Sputtered metal would soon blind the window of our coater. A flap in the tube behind the glass should shade it, and be turned edge-on by hand when someone wants to look in.

The tube has a 102 mm bore. A 6 mm shaft enters it level from the left and runs through the middle, 50 mm behind the inner face of the glass. The shaft has a flat on the glass side, 2 mm from its axis, with M3 threads 25 mm to each side of the tube's centre. The flat ends 48 mm to the left of the centre, and the shaft is round from there on. At the left a clip on the shaft reaches in to 49.2 mm from the centre. The flap turns right round with the shaft, and the friction of an O-ring holds it where it is left.

It works in high vacuum, near a hot stage, and collects metal film that is cleaned off. Quantity: 40 a year.

The flap should cover as much of the bore as it can and still turn freely. A disc of 95 mm leaves a ring of 3.5 mm in the 102 mm tube and passes the shaft's clip by 1.7 mm. The end of the flat sets the limit: the rim stops 0.5 mm short of it, and the disc can shift by 0.2 mm on its screws.

It lies on the shaft's flat, so its outer face is 3 mm off the axis. Its rim then swings on a radius of √(47.5² + 3²) = 47.6 mm. Turned edge-on, it stays 2.4 mm from the glass.

Sheet of 1 mm is enough, as nothing presses on it. The disc weighs 7,088 mm² × 1 mm × 0.008 g/mm³ = 57 g. Its middle is 2.5 mm off the axis, so it pulls round with only 1.4 N mm, which the O-ring's friction holds.

Two 3.4 mm holes take the M3 screws. The disc is laser-cut from 304, which bears heat and cleaning, then tumbled to take off the burr and electropolished for the vacuum.

The part in build123d (millimetres):

```python
"""Window flap."""

from build123d import *

CLEAR = {2: 2.4, 3: 3.4, 4: 4.5, 5: 5.5, 6: 6.6, 8: 9}
BOTH, MIDDLE, CUT = (-1, 1), [(0, 0)], Mode.SUBTRACT


def rod(d, z0, z1, points=MIDDLE, on=Plane.XY, mode=Mode.ADD):
    with BuildSketch(on.offset(z0)) as sketch:
        with Locations(*points):
            Circle(d / 2)
    extrude(sketch.sketch, z1 - z0, dir=on.z_dir, mode=mode)


def bore(d, z0, z1, points=MIDDLE, on=Plane.XY):
    rod(d, z0, z1, points, on, CUT)


FLAP_SCREWS = [(s * 25, 0) for s in BOTH]

with BuildPart() as part:
    rod(95, 0, 1)
    bore(CLEAR[3], 0, 1, FLAP_SCREWS)

result = part.part
```
